Please design the bush that keeps an earthed M5 screw from touching a live chuck base. The base carries a 12 V signal that tells a dicing saw when its blade touches the chuck.

Take the floor of the base's counterbore as zero. The counterbore is 12 mm wide, and the chuck closes it at +7.5 mm. Below the floor an 8 mm hole runs through live steel to -9.1 mm. There a ceramic plate with an 8.5 mm hole begins; it ends on the earthed flange at -15.5 mm, where the screw's thread starts.

The screw is an M5 x 25 with a head 8.5 mm wide and 5 mm high. It needs at least 7 mm of thread.

Four screws at a radius of 52 mm pass 18 N·m by friction. At a coefficient of 0.15 each needs 18 / (4 x 0.052 x 0.15) = 577 N, so count on 600 N. Damp is likely. Four go into each machine, 600 a year.

The screw must be kept off live steel along its shank, round its head and under it. One stepped bush does all three.

It is turned from PEEK rod and parted off. PEEK takes up little water and creeps little under a tight screw.

The shank is 7.9 mm across with a 5.5 mm bore. It reaches down to -12 mm, 2.9 mm into the ceramic, so that the screw nowhere faces the edge of the live steel.

The head is a cup 11.8 mm across and 7 mm high, with a 9 mm well for the screw's head. Its floor is 2 mm thick. That leaves 25 - 17.5 = 7.5 mm of thread, and the screw's head ends flush with the cup, 0.5 mm under the chuck.

The screw's head bears almost wholly over the 8 mm hole, so the floor works in shear: 600 / (π x 7.9 x 2) = 12 MPa, which PEEK bears easily.

The screw must be tightened lightly, to 1 N·m. At a nut factor of 0.2 it then pulls 1 / (0.2 x 0.005) = 1000 N, which leaves a reserve for scatter and creep and puts 20 MPa on the floor. The 4 N·m that is usual for a stainless M5 would pull 4000 N: 81 MPa, where PEEK shears at about 55 MPa. The torque belongs on the assembly drawing.

The model, in CadQuery:

```python
"""Insulating bush."""

import cadquery as cq

METRIC = {3: (0.5, 3.4, 2.5, 5.5, 5.7), 4: (0.7, 4.5, 3, 7, 7.6), 5: (0.8, 5.5, 4, 8.5, 9.5), 6: (1, 6.6, 5, 10, 10.5),
          8: (1.25, 9, 6, 13, 14), 10: (1.5, 11, 8, 16, 17.5)}

INSULATING_WELL = (9, 2)

bush = (
    cq.Workplane("XY", origin=(0, 0, -12))
    .circle(7.9 / 2)
    .extrude(12)
    .faces(">Z")
    .workplane()
    .circle(11.8 / 2)
    .extrude(7)
    .faces(">Z")
    .workplane()
    .cboreHole(METRIC[5][1], INSULATING_WELL[0], 7 - INSULATING_WELL[1])
)

result = bush
```
